- Holds the side guide of a roller conveyor, which keeps boxes on the bed.
- Datum: an M8 bolt hole in the flat top of the conveyor's frame; y points to the bed, z up.
- Frame top: from y = -15 to 18.
- Rollers: turn up to z = 4, from y = 22 inward.
- Guide: its back is a flat face at y = 46, with a lengthways slot for M8 nuts at z = 40. Its height should be adjustable by about 5 mm either way.
- Both bolts must be reached with a straight tool after assembly, one from above and one from outside.
- Nothing may rise above the guide's top, at z = 70.
- Load: 150 N outward at the guide's slot, all on one bracket.
- Hands come near it. 200 a year.

The foot of a plain angle would run into the rollers, which turn 4 mm above the frame's top. I set the upright to the side, 41.5 mm from the bolts' line, where it leaves both bolts open to their tools.

The bracket is one piece of 5 mm S235 with two folds. The foot is 26 mm wide and stays on the frame's top. From z = 22 upward the side plate reaches in to y = 46 and folds round behind the guide. Starting there, it passes 18 mm above the rollers.

The face behind the guide has an upright slot, 22 x 9 mm, which lets the M8 bolt move 6 mm down and 8 mm up. The foot has a single 9 mm hole, for its bolt. The edge of a spare one 28 mm beside it would be only 1.5 mm from the start of the fold, where 5 mm plate wants about 10, so folding would pull it oval. The bracket needs only one bolt in its foot, so I left the spare hole out.

The push twists the foot between its bolt and the fold, where it is 26 mm wide: 150 x 37.5 / (0.29 x 26 x 5²) = 30 MPa. It twists the side plate just above the foot a little more: 150 x 41.5 / (0.29 x 26 x 5²) = 33 MPa. Outer corners are rounded to 4 mm, and the piece is tumbled.

The part in FreeCAD (millimetres):

```python
"""Guide bracket. On the frame's top, about the bolt of its foot, reaching toward +y."""

import FreeCAD as App
import Part
from FreeCAD import Vector

CLEAR = {3: 3.4, 4: 4.5, 5: 5.5, 6: 6.6, 8: 9, 10: 11}
SIDE_Z = 686
SIDE_H = 115
SIDE_TOP = SIDE_Z + SIDE_H
SIDE_HOLE_Y = 390
GUIDE_Y = 330
GUIDE_Z = 841
GUIDE_BACK = 14
HOLDER_T, HOLDER_WEB, HOLDER_H, HOLDER_TOE, HOLDER_FOOT, HOLDER_NOTCH = 5, 44, 60, 13, (-11, 15), 22
Y = Vector(0, 1, 0)
Z = Vector(0, 0, 1)


def bent(points, t, radius):
    """The section of a strip t thick, whose middle runs through three points square to each other, with one inside radius."""
    start, corner, end = [Vector(*p) for p in points]
    u = (start - corner).normalize()
    v = (end - corner).normalize()
    centre = corner + (u + v) * (radius + t / 2)
    middle = (u + v).normalize()
    far = radius + t
    a, b = start - v * (t / 2), centre - v * far
    c, d = centre - u * far, end - u * (t / 2)
    e, f = end + u * (t / 2), centre - u * radius
    g, h = centre - v * radius, start + v * (t / 2)
    return Part.Face(Part.Wire([
        Part.LineSegment(a, b).toShape(),
        Part.Arc(b, centre - middle * far, c).toShape(),
        Part.LineSegment(c, d).toShape(),
        Part.LineSegment(d, e).toShape(),
        Part.LineSegment(e, f).toShape(),
        Part.Arc(f, centre - middle * radius, g).toShape(),
        Part.LineSegment(g, h).toShape(),
        Part.LineSegment(h, a).toShape(),
    ]))


def slot(centre, length, width):
    """An upright slot in the XZ plane, by its overall length."""
    r = width / 2
    s = length / 2 - r
    a, b = centre + Vector(r, 0, -s), centre + Vector(r, 0, s)
    c, d = centre + Vector(-r, 0, s), centre + Vector(-r, 0, -s)
    return Part.Face(Part.Wire([
        Part.LineSegment(a, b).toShape(),
        Part.Arc(b, centre + Z * (s + r), c).toShape(),
        Part.LineSegment(c, d).toShape(),
        Part.Arc(d, centre - Z * (s + r), a).toShape(),
    ]))


HOLDER_REACH = SIDE_HOLE_Y - GUIDE_Y - GUIDE_BACK

t, (outer, inner) = HOLDER_T, HOLDER_FOOT
web = t / 2 - HOLDER_WEB
foot = bent([(web, outer, HOLDER_NOTCH), (web, outer, t / 2), (HOLDER_TOE, outer, t / 2)], t, t).extrude(Y * (inner - outer))
arm = bent([(web, outer, HOLDER_NOTCH), (web, HOLDER_REACH - t / 2, HOLDER_NOTCH), (HOLDER_TOE, HOLDER_REACH - t / 2, HOLDER_NOTCH)], t, t).extrude(Z * (HOLDER_H - HOLDER_NOTCH))
bracket = foot.fuse(arm).removeSplitter()

corners = [(web, outer, HOLDER_H), (web, inner, HOLDER_NOTCH), *[(HOLDER_TOE, HOLDER_REACH - t / 2, z) for z in (HOLDER_NOTCH, HOLDER_H)], *[(HOLDER_TOE, y, t / 2) for y in HOLDER_FOOT]]
ends = [e for e in bracket.Edges if any((e.CenterOfMass - Vector(*p)).Length < 0.01 for p in corners)]
bracket = bracket.makeFillet(4, ends)

bracket = bracket.cut(Part.makeCylinder(CLEAR[8] / 2, t))
bracket = bracket.cut(slot(Vector(0, HOLDER_REACH, GUIDE_Z - SIDE_TOP + 1), 22, CLEAR[8]).extrude(Y * -t))

result = bracket
Part.show(result)
```
